Two short arms carry the rear end of a mower's frame, behind its last main cross member. We need 600 a year.

Take the datum at the centre of the cross member's rear face; that member is 40 mm square tube. Centred 127 mm behind the datum, a second 40 mm square cross tube butts against the arm's inboard side, level with it. At the same station a 40 mm square upright stands on the arm's top face, which must lie 20 mm above the datum. All joints are welded and at right angles.

The worst load comes when the machine is hoisted by its tail: 750 N up on each arm, at the 127 mm station. It works outdoors in wet grass.

With every neighbour square to it, this can be a plain length of stock with two straight saw cuts. I use 40 x 40 x 2 tube in S235. The 40 mm height puts the top face at the required 20 mm, and the faces line up with both cross tubes for welding. Bare S235 rusts in wet grass, so the arm is painted with the frame after welding.

The hoisting load bends the arm with 750 N x 127 mm = 95 N m. The section modulus is 3470 mm³, so the stress at the front weld is 27 MPa, and the 2 mm wall has ample margin for knocks.

The length is 147 mm. That ends the arm flush with the rear face of the second cross tube, and gives the upright's whole foot something to stand on.

The model, in CadQuery:

```python
"""Tail tube."""

import cadquery as cq

TUBE, TUBE_WALL, TUBE_R = 40, 2, 4
CROSS_AT = [(210, 313), (440, 300), (316, 160)]  # (x, z) of the frame's main cross members, in the mower's own coordinates; the arm is welded to the second
TAIL_X = 587

TAIL_L = TAIL_X - CROSS_AT[1][0]

bore = (
    cq.Workplane("YZ")
    .rect(TUBE - 2 * TUBE_WALL, TUBE - 2 * TUBE_WALL)
    .extrude(TAIL_L)
    .edges("|X")
    .fillet(TUBE_R - TUBE_WALL)
)
tube = (
    cq.Workplane("YZ")
    .rect(TUBE, TUBE)
    .extrude(TAIL_L)
    .edges("|X")
    .fillet(TUBE_R)
    .cut(bore)
)

result = tube
```
